Design the housing for the lift of a wafer pod opener. It closes the aisle side of a 15 mm wall plate and carries the lift. Sizes run from the port's centre line, the underside of the sill that bears the feet, and the plate's front face.

- Two rail beds, 590 mm long, 86 mm to each side, centred 479 mm up; they must lie in one plane.
- Ball screw 149 mm to the left, 6 mm out from the plate, with a 40 mm square motor in line, 128 to 228 mm up. Peak thrust 540 N. The motor must be reachable from the aisle.
- M8 wall bolts on 24 mm seats, 220 mm to each side, 354 and 803 mm up, reachable with the housing on.
- Feet carry its underside 54 mm up.
- Clean air sweeps down through it and leaves below; cables leave at the top.
- Room: 440 mm wide, up to 905 mm high. At most 15 kg.
- The largest machine takes 1,400 × 600 mm. 300 a year.

Weight settles the material. The housing is a 439 × 844 × 35 mm plate with a 403 × 808 mm pocket, 27 mm deep, in its back. About 4.1 million mm³ remain: 11 kg in 6061-T6, but 32 kg in steel.

The pocket's depth follows from the motor, which reaches 6 + 20 = 26 mm out from the plate and so keeps 1 mm from the floor. The 8 mm floor holds the M5 threads of the screw's bearing blocks.

Milling removes two thirds of the plate, so it is stress relieved after roughing. The back is finished last, in one holding, which puts both rail beds in one plane. Two ribs, 5 mm high, line the beds up.

The rim is 18 mm wide. Scallops of 29 mm open it for the wall bolts and leave 4 mm beside the pocket. Four slots of 44 × 11 mm in the bottom let the air out, and one in the top passes cables. A 78 × 44 mm opening gives access to the motor.

CAD program (FreeCAD, mm):

```python
"""Drive housing."""

import math

import FreeCAD as App
import Part
from FreeCAD import Vector

RIGHT = Vector(1, 0, 0)
BACK = Vector(0, 1, 0)
FRONT = Vector(0, -1, 0)
UP = Vector(0, 0, 1)
DOWN = Vector(0, 0, -1)
ORIGIN, SIDES = Vector(0, 0, 0), (-1, 1)


def facing(at, way=UP):
    """A place at a point, its z along way."""
    return App.Placement(Vector(at), App.Rotation(UP, way))


LIFT_STROKE = 375
PITCH = 440
PLATE_BOTTOM = 54
PORT_HALF = 219.5
TOOL_BOLT_Z = (354, 803)
LOWER_BOLTS = [(s * PITCH / 2, z) for s in SIDES for z in TOOL_BOLT_Z]
SPARE_HOLE_D = 4.2
DOWEL_D, DOWEL_L, DOWEL_SLIP, DOWEL_SLOT = 6, 16, 0.02, 8  # the second dowel of a pair stands in a slot
HOUSING_DOWELS = [(-210.5, 0, z) for z in (100, 850)]
HOUSING_T, HOUSING_TOP, HOUSING_CHAMFER, FLOOR_T, WALL = 35, 898, 1.5, 8, 18
FLOOR_Y = FLOOR_T - HOUSING_T
BAY_HALF, BAY_BOTTOM, BAY_TOP = PORT_HALF - WALL, PLATE_BOTTOM + WALL, HOUSING_TOP - WALL
BAY, BAY_AT = (2 * BAY_HALF, BAY_TOP - BAY_BOTTOM, 10.5), (0, (BAY_TOP + BAY_BOTTOM) / 2)
HOUSING_SCREW_X, HOUSING_SCREW_Z, NOTCH_D, NOTCH_DEPTH, SCALLOP_D = 211.5, (252, 501, 750), 24, 7, 29
NOTCH, NOTCHES = (PITCH - 2 * HOUSING_SCREW_X + NOTCH_D, NOTCH_D), [(s * PITCH / 2, z) for s in SIDES for z in HOUSING_SCREW_Z]
SHEET_T = 1.5
HATCH_X, HATCH_Z, HATCH_W, HATCH_H = -150, 190.5, 100, 60
HATCH_AT, HATCH_OPENING = facing((HATCH_X, -HOUSING_T, HATCH_Z)), (HATCH_W - 22, HATCH_H - 16, 6.5)
GROUP_X, SPARE_GROUP_X, LOWER_GROUP_Z, UPPER_GROUP_Z = (105, 154), 94, (92, 127), (517, 552)
EDGE_SLOTS, EDGE_SLOT, OPTION_DEPTH = [(208, z) for z in (126, 150, 550, 575)], (11, 4.5), 5.5
TOP_HOLE_X, TOP_HOLE_Z = 150, 875
CABLE_SLOT_AT, CABLE_SLOT = (150, -21), (44, 11)
VENTS = [(s * x, CABLE_SLOT_AT[1]) for s in SIDES for x in (60, 168)]  # the tool's clean air sweeps down the bay and leaves under the housing
CLIP_AT = facing((209, -28, HOUSING_TOP))
DUCT_Z = (352, 866)
FOOT_X = 120
BOSS_T = 12
BOSS_Z = 65
BOSS_DISH = (26, 24, 1)
BOSS_SPIGOT, BOSS_SPIGOT_L = 12, 3
LIFT_RAIL_X, LIFT_RAIL_Z, LIFT_RAIL_L = 86, 479, 550
BED_W = 15
BED_SCREW_PITCH = 248.5
LEDGE_W = 3
FLOOR_LEDGE, FLOOR_LEDGES = (2 * LEDGE_W, LIFT_RAIL_L), [(s * (LIFT_RAIL_X - BED_W / 2 - 2 * LEDGE_W), LIFT_RAIL_Z) for s in SIDES]
SCREW_X = -149
SCREW_Y = -6
CENTRE_HEIGHT = SCREW_Y - FLOOR_Y
FIXED_BLOCK_Z = 304
TOP_BLOCK_Z = 825
MOTOR_Z = 228
CARRIAGE_Z = LIFT_RAIL_Z + LIFT_RAIL_L / 2
EAR_H = 40
EAR_X = 116
LOOP_X = (100, 184)  # the moving and the fixed leg of the lift's loop of tubes
LOOP_GUIDE_H = 22
BOARD_T = 1.6
BOARD_Z = 285
BOARD_BOSS = 5
BOARD_BOSS_D = 7
BOARD_HOLES = [(x, s * 45) for x in (-45, 0, 45) for s in SIDES]
VACUUM_X, VACUUM_VALVE_Z, VACUUM_SWITCH_Z = 187, 102, 162
SERVO_DRIVE_AT = facing((-82, FLOOR_Y, 122))
VACUUM_VALVE_AT = facing((VACUUM_X, FLOOR_Y, VACUUM_VALVE_Z))
VACUUM_SWITCH_AT = facing((VACUUM_X, FLOOR_Y, VACUUM_SWITCH_Z))
LIFT_SENSORS_AT = [facing((-EAR_X, FLOOR_Y, CARRIAGE_Z - EAR_H / 2 - drop)) for drop in (0, LIFT_STROKE)]
THREAD_PITCH = {2: 0.4, 3: 0.5, 4: 0.7, 5: 0.8, 6: 1, 8: 1.25}
CLEARANCE = {2: 2.4, 3: 3.4, 4: 4.5, 5: 5.5, 6: 6.6, 8: 9}
COUNTERBORE = {2: 4.2, 3: 6, 4: 8, 5: 9.5, 6: 11, 8: 14}


class Screws:
    """A pattern of like screws: where their heads bear, the way they point, the length that they pass freely, and how deep the heads are sunk."""

    def __init__(self, d, length, seats, way, grip, sunk=0):
        self.d = d
        self.length = length
        self.seats = [Vector(s) for s in seats]
        self.way = way
        self.grip = grip
        self.sunk = sunk

    def at(self, *places):
        """The pattern at each of these places, which are all turned alike."""
        seats = [p.multVec(s) for p in places for s in self.seats]
        way = places[0].Rotation.multVec(self.way)
        return Screws(self.d, self.length, seats, way, self.grip, self.sunk)

    def mouths(self):
        return [s + self.way * self.grip for s in self.seats]


FEET_AT = [facing((s * FOOT_X, 0, 0)) for s in SIDES]
BOSS_AT = facing((0, -HOUSING_T, BOSS_Z), FRONT)
BEDS_AT = [facing((s * LIFT_RAIL_X, FLOOR_Y, LIFT_RAIL_Z)) for s in SIDES]
FIXED_BLOCK_AT, TOP_BLOCK_AT, MOTOR_AT = [facing((SCREW_X, SCREW_Y, z)) for z in (FIXED_BLOCK_Z, TOP_BLOCK_Z, MOTOR_Z)]
BOARD_AT = facing((0, FLOOR_Y + BOARD_BOSS, BOARD_Z), BACK)
LOOP_GUIDE_AT = facing((LOOP_X[1] + 4, FLOOR_Y, 715))
BAY_FLOOR_AT = facing((0, FLOOR_Y, 0))
BAY_TIES = {  # x and heights
    "low tie": (CABLE_SLOT_AT[0], (330, 435)),
    "high tie": (CABLE_SLOT_AT[0], (645, 750, 855)),
    "loop tie": (LOOP_X[1], (330, 420)),
    "trunk tie": (45, (400, 535, 670, 805)),
    "sensor tie": (-101, (415, 540, 665)),
    "lift tie": (-101, (215,)),
    "cross tie": (76, (176,)),
    "valve tie": (28, (180,)),
    "top tie": (95, (850,)),
}
BAY_TIES_AT = [facing((x, FLOOR_Y, z), BACK) for x, heights in BAY_TIES.values() for z in heights]
FOOT_HOUSING_SCREWS = Screws(3, 12, [(s * 16.5, -HOUSING_T - 6, 63) for s in SIDES], BACK, 6, 9)
BOSS_SCREW = Screws(6, 20, [(0, 0, BOSS_T - BOSS_DISH[2])], DOWN, BOSS_T - BOSS_DISH[2] + BOSS_SPIGOT_L)
HOUSING_SCREWS = Screws(5, 40, [(s * HOUSING_SCREW_X, NOTCH_DEPTH - HOUSING_T, z) for s in SIDES for z in HOUSING_SCREW_Z], BACK, HOUSING_T - NOTCH_DEPTH)
HATCH_SCREWS = Screws(3, 6, [(sx * 45, -SHEET_T, sz * 25) for sx in SIDES for sz in SIDES], BACK, SHEET_T)
SHIELD_SCREWS = Screws(3, 6, [(x, SHEET_T, 365) for x in (-56, 2)], FRONT, SHEET_T)
DUCT_SCREWS = Screws(3, 6, [(23, SHEET_T, sum(DUCT_Z) / 2 + k * 230) for k in (-1, 0, 1)], FRONT, SHEET_T)
BED_SCREWS = Screws(4, 12, [(0, -3, k * BED_SCREW_PITCH) for k in (-1, 0, 1)], BACK, 3, FLOOR_T - 3)
FIXED_BLOCK_SCREWS = Screws(5, 25, [(sx * 26, 18 - CENTRE_HEIGHT, sz * 9) for sx in SIDES for sz in SIDES], FRONT, 18, 20)
TOP_BLOCK_SCREWS = Screws(5, 25, [(sx * 26, 18 - CENTRE_HEIGHT, sz * 8) for sx in SIDES for sz in SIDES], FRONT, 18, 20)
MOTOR_BRACKET_SCREWS = Screws(4, 25, [(sx * 23.5, 18 - CENTRE_HEIGHT, z) for sx in SIDES for z in (7, 22)], FRONT, 18, 24)
LOOP_GUIDE_SCREWS = Screws(3, 20, [(0, 16.5, s * 90) for s in SIDES], FRONT, 16.5, LOOP_GUIDE_H - 16.5)
TIE_MOUNT_SCREW = Screws(3, 6, [(0, 0, 2.5)], DOWN, 2.5)
BOARD_SCREWS = Screws(3, 6, [(x, y, BOARD_T) for x, y in BOARD_HOLES], DOWN, BOARD_T)
MANIFOLD_SCREWS = Screws(4, 12, [(x, FLOOR_Y + 6, z) for x in GROUP_X for z in LOWER_GROUP_Z], FRONT, 6)
ANCHOR_SCREWS = Screws(4, 10, [(x, FLOOR_Y + 4, z) for x in GROUP_X for z in UPPER_GROUP_Z], FRONT, 4)
SERVO_DRIVE_SCREWS = Screws(3, 8, [(0, 4, s * 41) for s in SIDES], FRONT, 4)
VACUUM_UNIT_SCREWS = Screws(3, 8, [(0, 4, s * 20) for s in SIDES], FRONT, 4)
CLIP_SCREWS = Screws(3, 12, [(s * 4.5, 6.5, 6) for s in SIDES], DOWN, 6, 9)
LIFT_SENSOR_SCREWS = Screws(3, 10, [(0, 6, z) for z in (-9, 0)], FRONT, 6)


def rounds(d, length, points, way):
    return [Part.makeCylinder(d / 2, length, Vector(p), way) for p in points]


def panel(w, h, r, *centres):
    """Faces of round-cornered rectangles."""
    a, b = w / 2, h / 2
    k = r * (1 - math.sqrt(0.5))
    wire = Part.Wire([
        Part.LineSegment(Vector(r - a, -b, 0), Vector(a - r, -b, 0)).toShape(),
        Part.Arc(Vector(a - r, -b, 0), Vector(a - k, k - b, 0), Vector(a, r - b, 0)).toShape(),
        Part.LineSegment(Vector(a, r - b, 0), Vector(a, b - r, 0)).toShape(),
        Part.Arc(Vector(a, b - r, 0), Vector(a - k, b - k, 0), Vector(a - r, b, 0)).toShape(),
        Part.LineSegment(Vector(a - r, b, 0), Vector(r - a, b, 0)).toShape(),
        Part.Arc(Vector(r - a, b, 0), Vector(k - a, b - k, 0), Vector(-a, b - r, 0)).toShape(),
        Part.LineSegment(Vector(-a, b - r, 0), Vector(-a, r - b, 0)).toShape(),
        Part.Arc(Vector(-a, r - b, 0), Vector(k - a, k - b, 0), Vector(r - a, -b, 0)).toShape(),
    ])
    face = Part.Face(wire)
    return [face.translated(Vector(x, y, 0)) for x, y in centres]


def slots(w, h, *centres):
    r = min(w, h) / 2
    a = max(w, h) / 2 - r
    wire = Part.Wire([
        Part.LineSegment(Vector(-a, -r, 0), Vector(a, -r, 0)).toShape(),
        Part.Arc(Vector(a, -r, 0), Vector(a + r, 0, 0), Vector(a, r, 0)).toShape(),
        Part.LineSegment(Vector(a, r, 0), Vector(-a, r, 0)).toShape(),
        Part.Arc(Vector(-a, r, 0), Vector(-a - r, 0, 0), Vector(-a, -r, 0)).toShape(),
    ])
    face = Part.Face(wire)
    if h > w:
        face = face.rotated(ORIGIN, UP, 90)
    return [face.translated(Vector(x, y, 0)) for x, y in centres]


def along_y(faces, y0, y1):
    """Extrudes faces drawn in (x, z)."""
    return [f.extrude(UP * (y1 - y0)).rotated(ORIGIN, RIGHT, 90).translated(BACK * y1) for f in faces]


def along_z(faces, z0, z1):
    """Extrudes faces drawn in (x, y)."""
    return [f.extrude(UP * (z1 - z0)).translated(UP * z0) for f in faces]


def clear(screws):
    """Clearance holes, with their counterbores."""
    holes = rounds(CLEARANCE[screws.d], screws.grip, screws.seats, screws.way)
    if screws.sunk:
        holes += rounds(COUNTERBORE[screws.d], screws.sunk, screws.seats, screws.way * -1)
    return holes


def thread_depth(screws):
    return math.ceil(2 * (screws.length - screws.grip + 1.5 * THREAD_PITCH[screws.d])) / 2


def tap(screws, through=0):
    """Tapped holes: through a wall of that thickness, or blind with the drill's run-out below the thread."""
    holes = rounds(screws.d, through or thread_depth(screws), screws.mouths(), screws.way)
    if not through:
        pitch = THREAD_PITCH[screws.d]
        holes += rounds(screws.d - pitch, thread_depth(screws) + 1.5 * pitch, screws.mouths(), screws.way)
    return holes


front = -HOUSING_T
part = Part.makeBox(2 * PORT_HALF, HOUSING_T, HOUSING_TOP - PLATE_BOTTOM, Vector(-PORT_HALF, front, PLATE_BOTTOM))
part = part.makeChamfer(HOUSING_CHAMFER, [e for e in part.Edges if abs(e.CenterOfMass.y - front) < 0.001])
part = part.cut(along_y(panel(*BAY, BAY_AT), FLOOR_Y, 0))
ribs = along_y(slots(*FLOOR_LEDGE, *FLOOR_LEDGES), FLOOR_Y, FLOOR_Y + BOARD_BOSS)  # ribs that line up the rail beds
bosses = rounds(BOARD_BOSS_D, BOARD_BOSS, BOARD_SCREWS.at(BOARD_AT).mouths(), FRONT)
part = part.fuse(ribs + bosses).removeSplitter()
part = part.cut(rounds(DOWEL_D + DOWEL_SLIP, DOWEL_L / 2 + 2, HOUSING_DOWELS[:1], FRONT))
part = part.cut(along_y(slots(DOWEL_D + DOWEL_SLIP, DOWEL_SLOT, HOUSING_DOWELS[1][::2]), -DOWEL_L / 2 - 2, 0))
# Scallops for the tool's bolts, notches for the housing's own screws
part = part.cut(rounds(SCALLOP_D, HOUSING_T, [(x, front, z) for x, z in LOWER_BOLTS], BACK))
part = part.cut(along_y(slots(*NOTCH, *NOTCHES), front, front + NOTCH_DEPTH))
part = part.cut(clear(HOUSING_SCREWS))
part = part.cut(clear(BED_SCREWS.at(*BEDS_AT)))
part = part.cut(along_y(panel(*HATCH_OPENING, (HATCH_X, HATCH_Z)), front, FLOOR_Y))
part = part.cut(along_z(slots(*CABLE_SLOT, CABLE_SLOT_AT), BAY_TOP, HOUSING_TOP))
part = part.cut(along_z(slots(*CABLE_SLOT, *VENTS), PLATE_BOTTOM, BAY_BOTTOM))
for screws in (HATCH_SCREWS.at(HATCH_AT), FIXED_BLOCK_SCREWS.at(FIXED_BLOCK_AT), TOP_BLOCK_SCREWS.at(TOP_BLOCK_AT),
               MOTOR_BRACKET_SCREWS.at(MOTOR_AT), MANIFOLD_SCREWS, ANCHOR_SCREWS):
    part = part.cut(tap(screws, FLOOR_T))
for screws in (FOOT_HOUSING_SCREWS.at(*FEET_AT), BOSS_SCREW.at(BOSS_AT), BOARD_SCREWS.at(BOARD_AT), SERVO_DRIVE_SCREWS.at(SERVO_DRIVE_AT),
               VACUUM_UNIT_SCREWS.at(VACUUM_VALVE_AT, VACUUM_SWITCH_AT), LIFT_SENSOR_SCREWS.at(*LIFT_SENSORS_AT), CLIP_SCREWS.at(CLIP_AT),
               LOOP_GUIDE_SCREWS.at(LOOP_GUIDE_AT), SHIELD_SCREWS.at(BAY_FLOOR_AT), DUCT_SCREWS.at(BAY_FLOOR_AT),
               TIE_MOUNT_SCREW.at(*BAY_TIES_AT)):
    part = part.cut(tap(screws))
part = part.cut(rounds(BOSS_SPIGOT, BOSS_SPIGOT_L + 0.2, [BOSS_AT.Base], BACK))
# Holes and slots for options
part = part.cut(rounds(SPARE_HOLE_D, OPTION_DEPTH, [(SPARE_GROUP_X, front, z) for z in LOWER_GROUP_Z + UPPER_GROUP_Z] + [(s * TOP_HOLE_X, front, TOP_HOLE_Z) for s in SIDES], BACK))
part = part.cut(along_y(slots(*EDGE_SLOT, *EDGE_SLOTS), front, front + OPTION_DEPTH))

result = part.removeSplitter()
Part.show(result)
```
